Inside a robot's elbow, a 100 W servo motor must be held facing a cast aluminium wall, with its belt running in between. Take the motor axis as datum. The wall has two M4 threads 11 mm below it and 25 mm to either side. The wall's machined pad ends 20.6 mm below the axis; beyond that the raw casting stands 1.5 mm proud. The belt's middle runs 10.7 mm off the wall and 9.3 mm off the motor's face, up to a 38-tooth pulley 36.9 mm above. Screw heads 3 mm high stand on the wall on a 54 mm circle round that pulley's axis. The motor is 40 mm square with a 30 mm pilot and four M3 screws on a 46 mm circle. It needs 1.5 mm of belt adjustment each way, and the closed housing gives it no cooling air. Belt pull peaks at 65 N; 400 a year.

Two belt distances fix the height: 10.7 + 9.3 puts the motor's face 20 mm off the wall. The part becomes a bridge, with a 4 mm deck for the motor and two feet 16 mm high that straddle the belt.

With no air to cool it, the motor must lose its heat through the mount. I therefore mill the bridge from one block of 6061, with broad feet flat on the wall, and avoid posts.

The way between the feet is 37 mm wide, for a belt that spreads toward the larger pulley. The feet are cut back 5 mm at the top to clear the 3 mm screw heads. The deck has a fitted 30 mm bore and four M3 threads.

Each foot has a slot 4.5 × 7.5 mm, long enough for 1.5 mm each way. The plate goes down to tighten the belt, but with uncut feet it could do so by only 0.7 mm: their lower inner corners reach 19.9 mm below the axis and would then meet the edge of the wall's pad. The feet are therefore cut back 3 mm from the wall wherever they lie more than 18.5 mm below the axis. With the plate 1.5 mm down, what bears on the pad ends at 20 mm, 0.6 mm short of the pad's end. The cut leaves 1.5 mm over the raw casting, whose height can vary by about 1 mm. At 20 mm deep a slot is a long reach for a small cutter, so each is milled halfway from both sides. Two clampings finish the part.

The model, in build123d:

```python
"""J4 motor plate. A bridge over the belt, whose two broad feet lead the motor's heat into the elbow's wall."""

from collections import namedtuple
from math import acos, cos, degrees, pi, sin
from types import SimpleNamespace
from build123d import *

UP = Vector(0, 0, 1)
DOWN = Vector(0, 0, -1)
RIGHT = Vector(0, 1, 0)
REAR = Vector(1, 0, 0)
CENTRE = Vector(0, 0, 0)
LEAD = 0.5
PITCH = {2.5: 0.45, 3: 0.5, 4: 0.7, 5: 0.8, 6: 1, 8: 1, 10: 1, 12: 1, 14: 1.5, 16: 1, 25: 1}
CLEARANCE = {2.5: 2.9, 3: 3.4, 4: 4.5, 5: 5.5, 6: 6.6}


def plane_at(at, way, across=None):
    return Plane(at, across or (RIGHT if abs(way.X) > 0.5 else REAR).project_to_plane(Plane(CENTRE, z_dir=way)), way)


def ring(at, way, circle, count, across=None):
    """Points on a bolt circle, half a step off the axes."""
    plane = plane_at(at, way, across)
    return [plane.from_local_coords((circle / 2 * cos(turn), circle / 2 * sin(turn))) for turn in (pi * (2 * k + 1) / count for k in range(count))]


def pulled_round(circles, inset=0):
    """The outline pulled anticlockwise round the circles, inset all round."""
    rings, runs, edges = [(Vector(u, v), r - inset) for u, v, r in circles], [], []
    for (a, ra), (b, rb) in zip(rings, rings[1:] + rings[:1]):
        out = (b - a).normalized().rotate(Axis.Z, -degrees(acos((ra - rb) / (b - a).length)))
        runs.append((a + out * ra, b + out * rb))
    for (start, end), (after, _) in zip(runs, runs[1:] + runs[:1]):
        edges += [Edge.make_line(start, end), Edge.make_tangent_arc(end, end - start, after)]
    return Wire(edges)


def oblong(u0, u1, v0, v1, r):
    return [(u0 + r, v0 + r, r), (u1 - r, v0 + r, r), (u1 - r, v1 - r, r), (u0 + r, v1 - r, r)]


def rod(at, way, d, length, end_d=None):
    """A cylinder or cone from a point along a way."""
    return Solid.make_cone(d / 2, end_d / 2, length, plane_at(at, way)) if end_d is not None else Solid.make_cylinder(d / 2, length, plane_at(at, way))


Motor = namedtuple("Motor", "square flange pilot pcd hole shaft reach shoulder tap stator brake length")
MOTOR_100 = Motor(40, 4, 30, 46, 3.4, 8, 10, 4.5, 3, 46, 68, 86)
SLOT_TRAVEL = 3
J4_FEET = 16
SMALL_PLATE = 4
J4_SLOTS, BELT_WAY = [Vector(-11, y) for y in (-25, 25)], 37  # in the motor's plate, whose x is up
FEATURES = []  # as they are cut, for the shop's programs


def feature(kind, solids, mode=Mode.SUBTRACT, **sizes):
    FEATURES.append(SimpleNamespace(kind=kind, **sizes))
    add(solids, mode=mode)


def bored(at, up, d, depth, cored=0, fit=False, lead=LEAD, over=1):
    """A round recess; cored is what the casting leaves open, and a fit has a lead-in, which runs out so far over the face."""
    tools = [rod(at + up * 2, -up, d, depth + 2), *[rod(at + up * over, -up, d + 2 * (lead + over), lead + over + 0.2, d - 0.4)] * fit]
    feature("bore", tools, points=[at], up=up, d=d, depth=depth, cored=cored, fit=fit, lead=lead)


def pocket(at, up, along, length, width, r, depth):
    """A rectangular recess with its floor at the point."""
    floor = Face(plane_at(at, up, along) * pulled_round(oblong(-length / 2, length / 2, -width / 2, width / 2, r)))
    feature("pocket", Solid.extrude(floor, up * depth), points=[at], up=up, along=along, length=length, width=width, r=r, depth=depth)


def tapped(points, up, d, depth, through=False):
    core = [] if through else [rod(at, -up, d - PITCH[d], depth + 2 * PITCH[d]) for at in points]
    feature("tap", [rod(at + up, -up, d, depth + 1 + through) for at in points] + core, points=points, up=up, d=d, depth=depth, through=through)


def blank(sketch, thickness):
    """A flat piece, from its sketch."""
    feature("blank", Solid.extrude(sketch.face(), UP * thickness), Mode.ADD, face=sketch.face(), thickness=thickness)


height, side = SMALL_PLATE + J4_FEET, [(-16, -15, 5), (-11.5, -25, 5), (4, -24, 6), (16, -15, 5)]
with BuildPart() as plate:
    blank(Face(pulled_round(side + [(x, -y, r) for x, y, r in side[::-1]])), height)
    pocket(UP * SMALL_PLATE, UP, REAR, 60, BELT_WAY, 7.5, J4_FEET)
    pocket(Vector(20, 0, height - 5), UP, RIGHT, 76, 22, 7.5, 5)  # over the reducer's screws
    pocket(Vector(-29.5, 0, height - 3), UP, RIGHT, 76, 22, 7.5, 3)  # over the raw casting below the wall's pad, as the belt is tightened
    bored(CENTRE, DOWN, MOTOR_100.pilot, SMALL_PLATE + 0.5, fit=True)
    tapped(ring(CENTRE, DOWN, MOTOR_100.pcd, 4), DOWN, 3, SMALL_PLATE, True)
    for at in J4_SLOTS:
        for up in (UP, DOWN):
            pocket(at + UP * height / 2 - up * 0.5, up, REAR, CLEARANCE[4] + SLOT_TRAVEL, CLEARANCE[4], 2.2, height / 2 + 0.5)

result = plate.part
```
